Design the back wall of a delivery robot's steel body. It holds the controls and charging contacts.

Datum: bottom middle of its outer face; x to the right seen from inside, z up. Positions are (x, z) in mm.
- Side walls: inner faces at x = ±178.8. Deck underside: z = 253; it must not touch.
- Base plate: top at z = 0. M4 screws come up through it at x = ±78, 14 mm inside the outer face.
- Stop switch, 22 mm, at (−50, 202); main switch, 22 mm with a key on top, at (50, 202); both to IEC 60947-5-1.
- GX16 socket (140, 202); SMA antenna (10, 156).
- Contact block (0, 30): 86 × 38 mm passes through; M4 screws at x = ±57.
- Camera view (0, 94): 82 × 31 mm.

A stiffening rib backs the wall at z = 220. The stop is struck by hand. Indoor use, 300 a year.

One flat wall with many openings suits laser cutting. I take 1.2 mm DC01, folded once and welded between the side walls, hence 357.6 mm wide. The top edge ends at z = 252.4, which leaves 0.6 mm under the deck.

The base plate's screws need a horizontal face. A lip 180 mm wide folds 21 mm inward at the bottom, with 5.4 mm holes for self-clinching M4 nuts, because 1.2 mm is too thin to tap. The contact block's two screws get the same nuts. The lip's nuts set its depth: an M4 clinch nut needs about 6.9 mm from its centre to a free edge, or the edge bulges and the nut holds less. With the screws 14 mm in, a 20 mm lip would leave only 6 mm; 21 mm leaves 7 mm.

The openings follow the fittings:
- 22.3 mm for both switches. The main switch also gets a 3.2 mm keyway, 24.1 mm over the hole, so that turning its knob can't turn its body.
- 16.2 mm for the socket and 6.5 mm for the antenna.
- 86.6 × 38.6 mm for the contact block, 0.3 mm clear all round.
- 82 × 31 mm for the camera.

The stop sits 18 mm below the rib's line, so the rib backs the free upper edge when the button is struck.

CAD program (build123d, mm):

```python
"""Rear panel. Carries stop button, switch, socket, antenna, window and contacts; origin under its outer face"""

from build123d import *

SIDES = (1, -1)  # right (+x) and left, seen from inside facing this wall; the nose points to -y


def both_sides(x, ys):
    """The points (+-x, y) for each y."""
    return [(s * x, y) for s in SIDES for y in ys]


CLINCH = {4: (5.4, 7.9, 2), 6: (8.7, 11, 4)}  # self-clinching nuts: hole, body, height
CLINCH_HOLE = CLINCH[4][0]
WIDTH, LENGTH, HEIGHT = 360, 540, 355
BASE_Z = 100
SKIN = 1.2
LIP = 8
LIP_TAB = 21  # leaves 7 mm from the clinch nuts' centres to the free edge; M4 needs about 6.9
END_LIP_L = 180
SIDE_SCREWS = both_sides(166.5, (-138, 138))
END_SCREW_X, END_SCREW_Y = 78, 256
SHELL_SCREWS = SIDE_SCREWS + both_sides(END_SCREW_X, [-END_SCREW_Y]) + both_sides(END_SCREW_X, [END_SCREW_Y])
WINDOW_W = 82
WINDOW_H = 31
TARGET_Z = 194  # middle of the camera's opening, from the floor
DECK_T = 2
DECK_Z = HEIGHT - DECK_T
SHELL_TOP = DECK_Z - 0.6  # the seam keeps the payload off the shell
STOP_AT, SWITCH_AT, SOCKET_AT, ANTENNA_AT = (-50, 302), (50, 302), (140, 302), (10, 256)  # x, and z from the floor, which is BASE_Z below the panel's datum
PANEL_HOLE, SOCKET_HOLE, ANTENNA_HOLE = 22.3, 16.2, 6.5  # IEC 60947-5-1, GX16, SMA
PANEL_KEY = (3.2, 24.1)  # IEC 60947-5-1 keyway: width, size over the hole
BAR_L = 85
BAR_W = 11
BAR_PITCH = 24
BAR_Z = 130
BLOCK_SCREWS = [(s * 57, 0) for s in SIDES]
CUT = Mode.SUBTRACT


def level(z):
    """The plane (x, y) at z; it extrudes up."""
    return Plane.XY.offset(z)


def front(y):
    """The plane (x, z) at y; it extrudes toward -y."""
    return Plane.XZ.offset(-y)


def side(x):
    """The plane (y, z) at x; it extrudes toward +x."""
    return Plane.YZ.offset(x)


def discs(plane, d, at=((0, 0),)):
    with BuildSketch(plane) as s:
        with Locations(*at):
            Circle(d / 2)
    return s.sketch


def rects(plane, w, h, at=((0, 0),), r=0):
    with BuildSketch(plane) as s:
        with Locations(*at):
            RectangleRounded(w, h, r) if r else Rectangle(w, h)
    return s.sketch


def outline(plane, points):
    """A polygon; a third number rounds that corner."""
    flat = [p[:2] for p in points]
    if sum(a[0] * b[1] - b[0] * a[1] for a, b in zip(flat, flat[1:] + flat[:1])) < 0:
        flat.reverse()
    with BuildSketch(plane) as s:
        Polygon(*flat, align=None)
        for x, y, r in (p for p in points if len(p) == 3):
            fillet(s.vertices().sort_by_distance((x, y, 0))[0], r)
    return s.sketch


def folded(plane, points, t, r=None):
    """The section of a sheet with square bends of inner radius r; the metal lies left of the line through points."""
    r = r or t
    ways = [(Vector(b) - Vector(a)).normalized() for a, b in zip(points, points[1:])]
    near, far = [], []
    for (x, y), a, b in zip(points, ways[:1] + ways, ways + ways[-1:]):
        turn = a.cross(b).Z
        way = a + b if turn else a
        radii = ((r + t,), (r,)) if turn > 0 else ((r,), (r + t,)) if turn else ((), ())
        near.append((x, y, *radii[0]))
        far.append((x - way.Y * t, y + way.X * t, *radii[1]))
    return outline(plane, near + far[::-1])


def shifted(points, by):
    return [(x + by[0], y + by[1]) for x, y in points]


edge, top, inside = 2 * SKIN, SHELL_TOP - BASE_Z, Plane.XZ.shift_origin((0, 0, -BASE_Z))
with BuildPart() as p:
    extrude(rects(front(0), WIDTH - 2 * SKIN, top - edge, [(0, (top + edge) / 2)]), SKIN)
    extrude(folded(side(-END_LIP_L / 2), [(-LIP_TAB, 0), (0, 0), (0, LIP)], SKIN), END_LIP_L)
    extrude(discs(level(0), CLINCH_HOLE, shifted(SHELL_SCREWS[6:], (0, -LENGTH / 2))), SKIN, mode=CUT)
    for d, at in ((PANEL_HOLE, [STOP_AT, SWITCH_AT]), (SOCKET_HOLE, [SOCKET_AT]), (ANTENNA_HOLE, [ANTENNA_AT]),
                  (CLINCH_HOLE, shifted(BLOCK_SCREWS, (0, BAR_Z)))):
        extrude(discs(inside, d, at), SKIN, mode=CUT)
    extrude(rects(inside, PANEL_KEY[0], 4, shifted([SWITCH_AT], (0, PANEL_KEY[1] - PANEL_HOLE / 2 - 2))), SKIN, mode=CUT)
    extrude(rects(inside, BAR_L + 1.6, BAR_PITCH + BAR_W + 3.6, [(0, BAR_Z)], 4), SKIN, mode=CUT)
    extrude(rects(inside, WINDOW_W, WINDOW_H, [(0, TARGET_Z)], 1), SKIN, mode=CUT)

result = p.part
```
